On the back of an upright, flat wall, 325 mm high and 172 wide, air from a fan has to be turned upward into an opening in the shelf above. Measured from the wall's foot and centreline, the fan's hole is 116 mm across and centred 128 mm up. The shelf's opening is 110 mm wide and lies 6 to 34 mm behind the wall. A tank stands 44 mm behind it. The wall has M4 threads at x ±78, at heights of 70, 186 and 302 mm. Further on, the air passes throats of 970 mm² in all, so losses here should be small. Condensate runs down inside and may drip only into the tray below. We need 300 a year, and the fog carries chlorine-based disinfectant.

The wall can be one side of the duct, so all I need is a trough screwed to it. Vacuum-formed ABS makes that in one pull over a simple plug, sensible at 300 a year.

Inside, the trough is 132 mm wide at the wall and 38 mm deep. It spans the fan's hole with 8 mm to spare on each side and covers the shelf's opening. Its section of about 4,900 mm² is five times the throats. With a 2 mm wall it stands 40 mm deep, 4 mm clear of the tank.

The sides have 3 degrees of draft and rounded corners so that the part leaves the plug. The upper end is trimmed open just under the shelf; the lower end closes 60 mm up, below the fan's hole. A flange round three sides takes six M4 screws. A 3 mm hole in the closed end, 9 mm from the wall, lets condensate drip into the tray; a little stays in the rounded corner below it.

The model, in FreeCAD:

```python
"""Air duct. A trough on the partition's back, open at its upper end; y runs up from the partition's foot."""

import math
import FreeCAD as App
import Part
from FreeCAD import Vector

THIN_WALL = 2
DRAFT = 3
ROOT_R = 6
CLEAR = {3: 3.4, 4: 4.5, 5: 5.5, 6: 6.6, 8: 8.4}
FLOOR_Z = 266
FLOOR_T = 4
FLOOR_TOP = FLOOR_Z + FLOOR_T
TRAY_TOP = FLOOR_TOP + THIN_WALL
SHELF_Z = 597
RISER_H = SHELF_Z - TRAY_TOP
PARTITION_W = 172
DUCT_W, DUCT_DEPTH, DUCT_Z, DUCT_FLANGE, DUCT_SCREWS, DUCT_SCREW_Z = 132, 38, 60, 18, (156, 116), 186
DUCT_WEEP = (3, 9)
TUB_RADII = (28, 8)
SEAM = 0.2  # half of it is the gap left under the shelf
DUCT_BOLTS = [(s * DUCT_SCREWS[0] / 2, DUCT_SCREW_Z + k * DUCT_SCREWS[1]) for s in (1, -1) for k in (-1, 0, 1)]


def wall_section(depth, wall, margin=40, radii=TUB_RADII):
    """Section of roof, drafted wall and flange in XZ, with the axis of the duct's corner at x = 0."""
    tangent = math.tan(math.radians(45 - DRAFT / 2))
    root = Vector(radii[0] + ROOT_R * tangent, 0, ROOT_R)
    top = Vector(radii[0] - depth * math.tan(math.radians(DRAFT)) - radii[1] * tangent, 0, depth - radii[1])
    edge = radii[0] + margin

    def on_arc(centre, radius, angle):
        a = math.radians(angle)
        return centre + Vector(radius * math.cos(a), 0, radius * math.sin(a))

    def side(top_r, root_r, z):
        """One face of the sheet, from the corner's axis out to the flange's edge."""
        a, b, c = [on_arc(top, top_r, angle) for angle in (90, 45 + DRAFT / 2, DRAFT)]
        d, e, f = [on_arc(root, root_r, angle) for angle in (180 + DRAFT, 225 + DRAFT / 2, 270)]
        return [
            Part.LineSegment(Vector(0, 0, depth + z), a).toShape(),
            Part.Arc(a, b, c).toShape(),
            Part.LineSegment(c, d).toShape(),
            Part.Arc(d, e, f).toShape(),
            Part.LineSegment(f, Vector(edge, 0, z)).toShape(),
        ]

    inner = side(radii[1], ROOT_R, 0)
    outer = side(radii[1] + wall, ROOT_R - wall, wall)
    flange_end = Part.LineSegment(Vector(edge, 0, 0), Vector(edge, 0, wall)).toShape()
    roof_end = Part.LineSegment(Vector(0, 0, depth + wall), Vector(0, 0, depth)).toShape()
    return Part.Face(Part.Wire(inner + [flange_end] + outer[::-1] + [roof_end]))


# Right half: side wall, rounded corner, foot wall and roof
corner = Vector(DUCT_W / 2 - TUB_RADII[0], DUCT_Z + TUB_RADII[0], 0)
run = RISER_H - corner.y
section = wall_section(DUCT_DEPTH, THIN_WALL).translated(corner)
side_wall = section.extrude(Vector(0, run, 0))
bend = section.revolve(corner, Vector(0, 0, -1), 90)
foot_wall = section.rotated(corner, Vector(0, 0, 1), -90).extrude(Vector(-corner.x, 0, 0))
roof = Part.makeBox(corner.x, run, THIN_WALL, Vector(0, corner.y, DUCT_DEPTH))
half = side_wall.multiFuse([bend, foot_wall, roof]).removeSplitter()

duct = half.fuse(half.mirror(Vector(0, 0, 0), Vector(1, 0, 0))).removeSplitter()

# Trim the flange and the open upper end
length = RISER_H - DUCT_Z + DUCT_FLANGE
duct = duct.common(
    Part.makeBox(
        PARTITION_W, length, 2 * DUCT_DEPTH,
        Vector(-PARTITION_W / 2, RISER_H - SEAM / 2 - length, 0),
    )
)

holes = [Part.makeCylinder(CLEAR[4] / 2, 3 * THIN_WALL, Vector(x, y, -THIN_WALL)) for x, y in DUCT_BOLTS]
holes.append(
    Part.makeCylinder(
        DUCT_WEEP[0] / 2, 2 * THIN_WALL, Vector(0, DUCT_Z - THIN_WALL, DUCT_WEEP[1]), Vector(0, 1, 0)
    )
)  # condensate drips into the tray

result = duct.cut(holes).removeSplitter()
Part.show(result)
```
